The site's earth cables in a busbar box meet on this part, which joins them to the steel body and must carry an earth fault on a 36 kA supply, with half the 500 mm² section of a phase bar. Measured from its centre, it lies on four bosses, 22 mm across and 15 high with M8 threads, at ±412 along and ±34 across, and passes between pairs of insulators at 0 and ±350 that leave 29 between them and reach out to 373; end walls stand at 448. At each end it takes two M8 lugs in line with a gland at 387, and at 406 a hexagonal post 30 across flats for an M12 bolt, with a clinch nut behind (shank 17) and two 3 mm pins, 24 apart along the bar, that enter 6; every lug is tightened from the front, indoors, and 1,000 are needed a year.

Narrow in the middle and wide at both ends: that is what the insulators and the bosses ask for. I cut it in one piece from 10 mm plate in 6101-T6, so no joint interrupts the earth path. A laser follows this outline without a die, which 1,000 a year wouldn't repay.

The web is 25 wide, which gives the 250 mm² and leaves 2 to the insulators on each side as the bar goes in from the front. The heads are 50 × 92 and start 375 from the centre, just past the end insulators. The whole bar is 850 long.

Each head has two holes of 9 for the boss screws and two M8 threads. Bolts screwed through these from behind stand as studs, so the lugs' nuts are tightened from the front. A hole of 17 takes the clinch nut. The pin holes beside it are blind, 7 deep, so that the back stays whole where the nut is pressed in. Tin keeps the contact faces sound.

The part in OpenSCAD (millimetres):

```openscad
// Earth bar. Its rear face is z = 0. The bolts for the outgoing earths are screwed through from behind, and stand as studs.

$fn = 96;

BAR_THICK = 10;
DOWEL = 3;
EARTH = 8;
EARTH_BAR_WIDTH = 25;  // half a phase bar's section
EARTH_BAR_LENGTH = 850;
EARTH_HEAD = [50, 92];
EARTH_CORNER = 5;
FEEDER_LANE = 406;  // M12 at 45 N m, for DIN 46235 lugs with holes of 13
OUTGOING_LANE = 387;  // from the centre to the M8 studs for the outgoing earths
EARTH_PITCH = 68;  // between the studs of a head, and between its bosses
EARTH_DOWELS = [24, 0, 2, 1];
EARTH_DOWEL_DEEP = 7;  // blind in the bar, which stays whole round the clinch nut
BOSS_Y = 412;
EARTH_CLEARANCE = 9;  // ISO 273
FEEDER_NUT_SHANK = 17;
EDGE_BREAK = 0.3;  // at the front mouths of the holes for boss screws and studs
EARTH_STUDS = [2 * OUTGOING_LANE, EARTH_PITCH, 2, 2];  // pitches and counts, on the earth bar
EARTH_FIXINGS = [2 * BOSS_Y, EARTH_PITCH, 2, 2];
EARTH_MAINS = [2 * FEEDER_LANE, 0, 2, 1];

eps = 0.01;

// Centred grid: [x pitch, y pitch, x count, y count].
module grid(g) {
    for (i = [0 : g[2] - 1], j = [0 : g[3] - 1])
        translate([(i - (g[2] - 1) / 2) * g[0], (j - (g[3] - 1) / 2) * g[1], 0])
            children();
}

// A web that passes between the insulators, with a head at each end.
module earth_bar_outline() {
    offset(r = EARTH_CORNER)
        offset(r = -2 * EARTH_CORNER)
            offset(delta = EARTH_CORNER) {
                square([EARTH_BAR_LENGTH, EARTH_BAR_WIDTH], center = true);
                grid([EARTH_BAR_LENGTH - EARTH_HEAD[0], 0, 2, 1])
                    square(EARTH_HEAD, center = true);
            }
}

module through_hole(d) {
    translate([0, 0, -eps])
        cylinder(d = d, h = BAR_THICK + 2 * eps);
}

// Through hole with its upper mouth broken at 45 degrees.
module broken_hole(d) {
    through_hole(d);
    translate([0, 0, BAR_THICK - EDGE_BREAK])
        cylinder(r1 = d / 2, r2 = d / 2 + EDGE_BREAK + eps, h = EDGE_BREAK + eps);
}

difference() {
    linear_extrude(BAR_THICK)
        earth_bar_outline();

    grid(EARTH_FIXINGS)
        broken_hole(EARTH_CLEARANCE);
    grid(EARTH_STUDS)
        broken_hole(EARTH);

    grid(EARTH_MAINS) {
        through_hole(FEEDER_NUT_SHANK);
        grid(EARTH_DOWELS)
            translate([0, 0, BAR_THICK - EARTH_DOWEL_DEEP])
                cylinder(d = DOWEL, h = EARTH_DOWEL_DEEP + eps);
    }
}
```
